A slotted photo sensor tells a slide that it is home. This part rides on the carriage and cuts the beam 1 to 2 mm before the hard stop, and the fitter must be able to shift that point by about 3 mm in all.

Datum: the carriage's side face, x from the carriage's middle towards the sensor, heights from the line of two M2 threads at x = 15 and 21. The carriage ends at x = 25. At the hard stop, the sensor's nose is at x = 28 and its slot runs to x = 34. The slot is open from 0.5 below the line to 4.5 above. The sensor's body lies 0.5 to 6.5 out from the carriage's side, and its beam runs upright, about 1.5 inside the nose. The bracket that carries the sensor begins at x = 32 at the hard stop, and its side stands 0.5 out from the carriage's side. Nothing may touch the sensor at any setting. Hands and tools will knock the part. 2,000 a year.

An upright beam needs a level blade, while the screws need an upright leg, so this is one strip with one bend. It is laser-cut from 0.8 mm C45 and bent soft at 1.2 mm inside radius. Then it is hardened and tempered, so a knocked blade springs back, and blackened.

The leg is 6 mm high with a slot of 11 x 2.2 for both M2 screws. That gives 0.5 mm of shift back and 2.5 forward. The blade's tip is at x = 31, 1.5 past the beam at the stop. Fully forward it is still 0.5 short of the slot's bottom.

The blade lies 2.2 to 3 above the screws, which leaves 1.5 mm over it and 2.7 under it, and reaches 5.5 out. The leg itself ends at x = 25, flush with the carriage; only the narrow stub that carries the bend goes further, and it fits into the slot. The stub ends at x = 27.5, so fully forward it is 2 mm short of the bracket, and the blade passes 1.5 mm outside the bracket's side. A 0.8 mm relief beside the bend keeps it from tearing the leg.

The model, in OpenSCAD:

```openscad
// Flag. Origin: on the carriage's side, level with the screws. The level blade cuts the sensor's upright beam.

$fn = 96;

FLAG_T = 0.8;
FLAG_BEND_R = 1.2;
FLAG_H = 6;
FLAG_FROM = 9;
FLAG_TO = 25;
FLAG_SLOT = [11.5, 22.5];
FLAG_SLOT_W = 2.2;
FLAG_CORNER = 1;
BLADE_FROM = 24;
BEND_TO = 27.5;
BLADE_TO = 31;
BLADE_OUT = 5.5;
BLADE_TOP = 3;
FLAG_RELIEF = 0.8;

outer = FLAG_BEND_R + FLAG_T;
root = BLADE_TOP - outer;

function arc(centre, r, from, to, steps = $fn / 4) =
    [for (i = [0 : steps]) let (a = from + (to - from) * i / steps)
        centre + r * [cos(a), sin(a)]];

// The slotted leg. Only the stub that the bend starts from passes the carriage's end, and it enters the sensor's slot.
module flag_plate_outline() {
    notch = BLADE_FROM - FLAG_RELIEF;
    top = FLAG_H / 2;
    r = FLAG_CORNER / 2;
    difference() {
        polygon(concat(
            [[notch, top]],
            arc([FLAG_FROM + FLAG_CORNER, top - FLAG_CORNER], FLAG_CORNER, 90, 180),
            arc([FLAG_FROM + FLAG_CORNER, FLAG_CORNER - top], FLAG_CORNER, 180, 270),
            arc([FLAG_TO - r, r - top], r, 270, 360),
            arc([FLAG_TO + r, -r], r, 180, 90),
            [[BEND_TO, 0], [BEND_TO, root]],
            arc([BLADE_FROM - FLAG_RELIEF / 2, root], FLAG_RELIEF / 2, 0, -180, $fn / 2)
        ));
        hull()
            for (x = [FLAG_SLOT[0] + FLAG_SLOT_W / 2, FLAG_SLOT[1] - FLAG_SLOT_W / 2])
                translate([x, 0])
                    circle(d = FLAG_SLOT_W);
    }
}

// The bend, with a straight run into the stub and into the blade.
module bend_section() {
    translate([-outer, root])
        intersection() {
            difference() {
                circle(outer);
                circle(FLAG_BEND_R);
            }
            square(outer);
        }
    translate([-FLAG_T, 0])
        square([FLAG_T, root]);
    translate([-BLADE_OUT, BLADE_TOP - FLAG_T])
        square([BLADE_OUT - outer, FLAG_T]);
}

union() {
    rotate([90, 0, 0])
        linear_extrude(FLAG_T)
            flag_plate_outline();
    translate([BLADE_FROM, 0, 0])
        rotate([90, 0, 90])
            linear_extrude(BEND_TO - BLADE_FROM)
                bend_section();
    translate([BLADE_FROM, -BLADE_OUT, BLADE_TOP - FLAG_T])
        cube([BLADE_TO - BLADE_FROM, BLADE_OUT - outer, FLAG_T]);
}
```
